Please design the pinion for a servo's small brushed motor. The motor's shaft is 1.5 mm h6 and ends 4.5 mm above the motor's front face; a 5 mm boss takes up the first 1.2 mm.

It drives a plastic wheel of 51 teeth, module 0.3, 20°, shift -0.3, with its axis 9.0 mm away. The wheel's face runs from 2.75 to 3.75 mm above the motor's front face. That wheel is already in place when the motor is pushed in from below, so the teeth must find each other. A fixed round cavity, 4.46 mm wide at its narrowest, surrounds the pinion.

The motor gives 0.0022 N·m at stall, twice that for an instant when it reverses, and turns at 15,500 rpm. The pinion must never slip. 200,000 a year.

Centres of 9.0 mm at module 0.3 leave 60 - 51 = 9 teeth. A positive shift of 0.3 thickens them and reduces undercut; the tips come to 3.5 mm, well inside the cavity.

Only 0.33 mm of material remains between bore and tooth root. A press fit in plastic that thin would relax, so I use free-cutting brass, turned from bar, reamed and hobbed. The bore is 1.48 mm H7, which is 0.004 to 0.02 mm tight on the shaft. At its loosest I estimate a grip of 0.023 N·m, five times the reversing torque; that is to be tested.

The pinion is 2.5 mm long and ends flush with the shaft, so it covers the 1 mm wheel with 0.75 mm to spare at each side. Its upper tooth ends are chamfered by 0.2 mm at the tips, to ease them into the wheel as the motor goes in. The teeth overlap by 0.6 mm, so flat ends can still land on each other: push the motor up lightly and turn the wheel, which is still free on its pin, until they drop in.

The part in build123d (millimetres):

```python
"""Motor pinion, upright on its lower end, which sits 2 mm above the motor's front face."""

from collections import namedtuple
from math import acos, cos, degrees, radians, sin, tan
from build123d import *

LEAD_IN = 0.2
Stage = namedtuple("Stage", "module pinion wheel pinion_shift wheel_shift backlash")
STAGE_1 = Stage(0.3, 9, 51, 0.3, -0.3, 0.08)
PRESSURE_ANGLE = 20
ROOT_FILLET = 0.4  # in modules, where flank and root meet
PINION_L = 2.5
PINION_BORE = 1.48
UP = Align.CENTER, Align.CENTER, Align.MIN
DOWN = Align.CENTER, Align.CENTER, Align.MAX


def polar(radius, angle):
    return radius * cos(radians(angle)), radius * sin(radians(angle))


def involute_outline(module, teeth, shift, backlash, turn=0.0):
    """Spur teeth whose round roots are filleted into the flanks, the first on +x and turned by so many pitches."""
    pitch_r = module * teeth / 2
    base_r = pitch_r * cos(radians(PRESSURE_ANGLE))
    tip_r, root_r = pitch_r + module * (1 + shift), pitch_r - module * (1.25 - shift)
    foot_r = root_r + module / 4
    start_r = max(base_r, foot_r)
    thickness = module * (radians(90) + 2 * shift * tan(radians(PRESSURE_ANGLE)) - backlash)

    def roll(radius):
        angle = acos(base_r / radius)
        return tan(angle) - angle

    flank = [(r, degrees(thickness / (2 * pitch_r) + roll(pitch_r) - roll(r))) for r in (start_r, (start_r + tip_r) / 2, tip_r)]
    foot, tip, pitch = flank[0][1], flank[-1][1], 360 / teeth
    with BuildLine(mode=Mode.PRIVATE) as tooth:
        for side in (-1, 1):
            ThreePointArc(*(polar(r, side * half) for r, half in flank))
            if foot_r < start_r:
                Line(polar(foot_r, side * foot), polar(start_r, side * foot))
        Line(polar(tip_r, -tip), polar(tip_r, tip))
        ThreePointArc(polar(foot_r, foot), polar(root_r, pitch / 2), polar(foot_r, pitch - foot))
    with BuildSketch() as outline:
        make_face([edge.rotate(Axis.Z, pitch * (k + turn)) for k in range(teeth) for edge in tooth.edges()])
        fillet(outline.vertices().sort_by_distance((0, 0))[:2 * teeth], ROOT_FILLET * module)
    return outline.sketch


def pinion_outline(stage, turn=0.0):
    return involute_outline(stage.module, stage.pinion, stage.pinion_shift, stage.backlash, turn)


with BuildPart() as pinion:
    extrude(pinion_outline(STAGE_1), PINION_L)
    Cylinder(PINION_BORE / 2, PINION_L, align=UP, mode=Mode.SUBTRACT)
    with Locations((0, 0, PINION_L)):
        end_r = STAGE_1.module * (STAGE_1.pinion / 2 + 1 + STAGE_1.pinion_shift) - LEAD_IN
        Cone(end_r + PINION_L, end_r, PINION_L, align=DOWN, mode=Mode.INTERSECT)

result = pinion.part
```
